Under a hospital trolley's lower shelf, this cross member rests on a robot's lifting deck and stops the trolley from turning on it. It spans 735 mm between the inner faces of two side rails that are 25 mm high. Measured from its middle, two rubber pads 40 mm wide support it from below at ±224 mm, and a coned pin of 24 mm diameter enters from below at 184 mm and rises 21.5 mm above the pads. Another pin elsewhere already fixes the trolley's position, and the distance between the two may stray by several millimetres along the bar. The rails press down with 490 N at each end, and braking pushes the pin crosswise with up to 400 N. It is wiped daily; 200 are needed a year.

I saw it from 50 × 25 mm stainless tube, as high as the rails, and weld it between them. A 2 mm wall leaves 23 mm from the underside to the inside of the top wall, so the pin's tip has 1.5 mm to spare.

The pin needs freedom along the bar and none across it, so the lower wall gets a slot of 37 × 25 mm. That lets the pin stray 6.5 mm each way lengthwise, with 1 mm of play in all crosswise. The slot is milled through the lower wall only.

It also weakens the bar where it bends. The ends give 490 N × 143.5 mm = 70 N m, and the slotted section has a modulus of about 1,370 mm³, so 51 MPa, far under the 205 MPa at which 304 yields.

The model, in OpenSCAD:

```openscad
// Slotted bar. The pin in its slot only keeps the trolley from turning, so the weldment's pitch may stray.
// The origin is the bar's middle; z runs along the bar, and y up.

$fn = 96;

PIN_X = 184;
PIN_D = 24;
TROLLEY_X = 380;
BAR_W = 50;
BAR_H = 25;
BAR_SLOT = 12;
DOCK_WALL = 2;  // the pin's cone draws the trolley in on the slot's edge
SIDE_RAIL = 25;
BAR_L = 2 * TROLLEY_X - SIDE_RAIL;

eps = 0.01;

module rounded_rectangle(width, height, radius) {
    offset(r = radius)
        square([width - 2 * radius, height - 2 * radius], center = true);
}

module box_tube(width, height, wall, length) {
    linear_extrude(height = length, center = true)
        difference() {
            rounded_rectangle(width, height, 1.5 * wall);
            rounded_rectangle(width - 2 * wall, height - 2 * wall, wall / 2);
        }
}

// The opening for a pin of the deck, in a bar's lower wall.
module pin_seat(slot = 0) {
    rotate([90, 0, 0])
        linear_extrude(height = BAR_H / 2 + eps)
            hull()
                for (side = [-1, 1])
                    translate([0, PIN_X + side * slot / 2])
                        circle(d = PIN_D + 1);
}

difference() {
    box_tube(BAR_W, BAR_H, DOCK_WALL, BAR_L);
    pin_seat(BAR_SLOT);
}
```
